Customers bolt their tooling to this plate, on top of a guided cylinder. The datum is its underside, on the rod's axis.

The tooling uses eight M6 threads, in two rows 40 mm apart. Each row has four, evenly spaced over 130 mm. The rod's end has a collar 24.5 mm across that seats on the underside, and an M16 x 1.5 stud 22 mm long. Its thin nut is 24 mm across flats and 8 high. Two guide shafts, 16 mm across, stand at x ±57. Each has an M8 thread 17 mm deep in its end, for an M8 x 20 cap screw.

The tool face must be flat and clear, and at most 30 mm above the datum. The rod pushes or pulls with 4 kN, and the tooling can twist the plate by 10 N m about the rod. Dust and oil mist. We build 600 a year.

Nothing may stand above the tool face, so the thickness has to swallow a nut and two screw heads. I make the plate 25 mm thick, 142 x 52, milled from 6061-T6 and anodised.

The nut sits in a recess 33 mm wide and 17 deep, with room for a slim socket. The floor under it is 8 mm, and the stud ends 3 mm below the face. Suppose the tooling carries only at its outermost screws. The moment at the middle is then 2,000 N x 65 mm = 130 N m, and on about 2,290 mm³ that is 57 MPa.

Each shaft enters a close seat 3 mm deep, which takes the side load of the twist. The M8 head sits 17 mm down on a 5 mm floor, so 15 mm of thread holds in the shaft. Both shaft seats are bored in one set-up, so their spacing matches the guides. The M6 threads are 12 mm deep.

CAD program (CadQuery, mm):

```python
"""Tooling plate."""

import math
import cadquery as cq

SLIP = 0.03  # play of spigots and close seats
CLEAR = {3: 3.4, 4: 4.5, 5: 5.5, 8: 9, 16: 17}  # clearance holes
PITCH = {3: 0.5, 4: 0.7, 5: 0.8, 6: 1, 8: 1.25}  # coarse threads
CORE = {3: 2.5, 4: 3.3, 5: 4.2, 6: 5, 8: 6.8}  # tap drills
STUD_D = 16
PLATE_R, PLATE_CHAMFER = 3, 0.5
SHAFT_D = 16
SHAFT_X = 57
SHAFT_SEAT = 3
TOOL_L = 142
TOOL_W = 52
TOOL_T = 25
TOOL_SPAN = 130
TOOL_ROWS = 40
RECESS_D, RECESS_DEEP, RECESS_CHAMFER, SHAFT_BORE = 33, 17, 1, 15
SHAFT_SINK, TOOL_THREAD = 17, 12

SHAFTS = [(-SHAFT_X, 0), (SHAFT_X, 0)]


def drilled_depth(d, thread):
    """A blind hole is drilled three pitches deeper than its thread."""
    return thread + 3 * PITCH[d]


def tapped_hole(d, thread):
    """The metal that a blind thread takes away, from z = 0 downward."""
    core, depth = CORE[d] / 2, drilled_depth(d, thread)
    return turned([(0, 0), (d / 2, 0), (d / 2, -thread), (core, -thread), (core, -depth), (0, -depth - core * math.tan(math.radians(20)))])


def turned(profile):
    return cq.Workplane("XZ").polyline(profile).close().revolve(360, (0, 0, 0), (0, 1, 0))


def plate_blank(length, width, thickness):
    return (
        cq.Workplane("XY")
        .box(length, width, thickness, centered=(True, True, False))
        .edges("|Z")
        .fillet(PLATE_R)
        .faces("|Z")
        .edges()
        .chamfer(PLATE_CHAMFER)
    )


seats = cq.Workplane("XY").pushPoints(SHAFTS).circle((SHAFT_D + SLIP) / 2).extrude(SHAFT_SEAT)

# M6, for the load
load_hole = tapped_hole(6, TOOL_THREAD).val()
load_holes = (
    cq.Workplane("XY", origin=(0, 0, TOOL_T))
    .rarray(TOOL_SPAN / 3, TOOL_ROWS, 4, 2)
    .eachpoint(lambda loc: load_hole.moved(loc), useLocalCoordinates=True)
)

plate = (
    plate_blank(TOOL_L, TOOL_W, TOOL_T)
    .cut(seats)
    .faces(">Z")
    .workplane(origin=(0, 0, TOOL_T))
    .cboreHole(CLEAR[STUD_D], RECESS_D, RECESS_DEEP)
    .faces(">Z")
    .edges(cq.selectors.RadiusNthSelector(-1))
    .chamfer(RECESS_CHAMFER)
    .faces(">Z")
    .workplane(origin=(0, 0, TOOL_T))
    .pushPoints(SHAFTS)
    .cboreHole(CLEAR[8], SHAFT_BORE, SHAFT_SINK)
    .cut(load_holes)
)

result = plate
```
